Wanted: the port side skin for the rear fuselage of a small aircraft, three a year. It keeps out rain and gives a smooth surface at up to 30 m/s; a plywood frame carries the structure.

Interfaces, in mm (x to port, y aft, z up):
- Hull sections are rounded squares (superellipse exponent 3.8). Half width, bottom and top: 147, 157, 448 at y = 280; 148, 159, 421 at 500; 138, 174, 395 at 720; 110, 224, 375 at 950.
- Upper and lower seams are at x = 80, over longerons 6 wide.
- Frames stand at y = 330, 720 and 953. Frames and longerons end 2.5 inside the hull.
- The skin ahead is 0.5 thick and ends at y = 320. Rain must not enter there.
- The tail cone starts at y = 954.65.
- Sun can heat the skin by 45 K. It must not buckle.

A large, shallow, double-curved cover that carries no structure suits a vacuum-formed sheet. Polycarbonate 0.5 thick is light and tough. It leaves 2 mm over the frame for a soft sponge tape, on which the sheet can float.

Heat decides the ends. Polycarbonate grows about 62e-6 per kelvin more than plywood: over 642 mm and 45 K that is 1.8 mm. Fixed at both ends, the sheet would have to buckle.

So the front edge steps inward by 0.85 and slides 8 mm under the skin ahead, in a dry lap. The step's ramp starts 2 mm behind that skin's edge, which leaves room for growth. The 0.85 is one sheet thickness plus 0.35 of clearance, so the outside stays nearly flush. The rear edge stops 1 mm short of the tail cone.

The lap faces aft, so the airstream passes over it and doesn't blow in.

CAD program (CadQuery, mm):

```python
"""Port rear flank."""

import math
import cadquery as cq


class Hull:
    """A streamlined body along y. Rows: y, half width, bottom, top. Fullness: 2 is an ellipse, 4 a rounded square."""

    def __init__(self, rows, fullness):
        self.rows = rows
        self.fullness = fullness
        self.lines = cq.Edge.makeSpline(
            [cq.Vector(*row[1:]) for row in rows], parameters=[self.pace(row[0]) for row in rows]
        )

    def pace(self, y):
        """Stations crowd toward a round nose."""
        return math.sqrt(y - self.rows[0][0] + 1)

    def size(self, y, inset=0.0):
        """Half width, bottom and top at y, that far under the surface."""
        here, next_to = (
            self.lines.positionAt(self.pace(v), mode="parameter").toTuple() for v in (y, y + 0.01)
        )
        return [a + way * inset * math.hypot(1, (b - a) / 0.01) for a, b, way in zip(here, next_to, (-1, 1, -1))]

    def ring(self, y, inset=0.0):
        """The section at y, from its keel."""
        half, bottom, top = self.size(y, inset)
        count, points = 48, []
        for k in range(count):
            across, up = math.sin(2 * math.pi * k / count), -math.cos(2 * math.pi * k / count)
            reach = (abs(across) ** self.fullness + abs(up) ** self.fullness) ** (-1 / self.fullness)
            points.append(
                cq.Vector(half * reach * across, y, (top + bottom) / 2 + (top - bottom) / 2 * reach * up)
            )
        return cq.Wire.assembleEdges([loop(points)])

    def solid(self, inset, start, end, count):
        first, last = self.pace(start), self.pace(end)
        paces = [first + (last - first) * k / (count - 1) for k in range(count)]
        stations = [p * p + self.rows[0][0] - 1 for p in paces]
        return cq.Solid.makeLoft([self.ring(y, inset) for y in stations])


def loop(points):
    return cq.Edge.makeSpline(points, periodic=True, parameters=list(range(len(points) + 1)))


BOND = 0.15  # glue line
PLY = 3  # frames, floors and ribs
FUSELAGE = Hull((
    (-657, 60, 269, 273), (-645, 72, 254, 299), (-586, 92, 222, 353), (-513, 104, 195, 389), (-438, 113, 175, 414),
    (-280, 126, 157, 451), (-110, 135, 155, 469), (80, 142, 156, 467), (280, 147, 157, 448), (500, 148, 159, 421),
    (720, 138, 174, 395), (950, 110, 224, 375), (1120, 76, 296, 366), (1230, 50, 348, 357)), 3.8)
FUSELAGE_SKIN = 0.5
SKIN_INSIDE = Hull(FUSELAGE.rows, FUSELAGE.fullness + 0.02)  # a little fuller, as the sheet thins over the shoulders
SEAM = 80  # the flanks meet hatch and belly at this x, over the longerons
FRAME_Y = (-520, -100, 330, 720, 953)
CONE_START = FRAME_Y[4] + PLY / 2 + BOND
SKIN_JOINT_Y, SKIN_LAP, SKIN_GROWTH, SKIN_RAMP, SKIN_JOGGLE = FRAME_Y[2] - 6, 8, 2, 2, FUSELAGE_SKIN + 0.35
SKIN_START = SKIN_JOINT_Y - SKIN_RAMP - SKIN_GROWTH - SKIN_LAP
SKIN_END = CONE_START - 1


def skin_body(hull, inset, run_on):
    """The fuselage along the rear length of the skin, that far under its surface, with the joggle."""
    ramp_start = SKIN_JOINT_Y - SKIN_RAMP
    flange = cq.Workplane(obj=hull.solid(inset + SKIN_JOGGLE, SKIN_START - run_on, ramp_start, 3))
    ramp = cq.Workplane(obj=cq.Solid.makeLoft(
        [hull.ring(ramp_start, inset + SKIN_JOGGLE), hull.ring(SKIN_JOINT_Y, inset)], True
    ))
    body = cq.Workplane(obj=hull.solid(inset, SKIN_JOINT_Y, SKIN_END + run_on, 14))
    sides = [face for part in (flange, ramp, body) for face in part.faces("not %PLANE").vals()]
    shell = cq.Shell.makeShell([flange.faces("<Y").val(), *sides, body.faces(">Y").val()])
    return cq.Workplane(obj=cq.Solid.makeSolid(shell))


region = (
    cq.Workplane("XY")
    .box(200 - SEAM, SKIN_END - SKIN_START, 600, centered=False)
    .translate((SEAM, SKIN_START, 0))
)

result = (
    skin_body(FUSELAGE, 0, 2)
    .intersect(region)
    .cut(skin_body(SKIN_INSIDE, FUSELAGE_SKIN, 4))
)
```
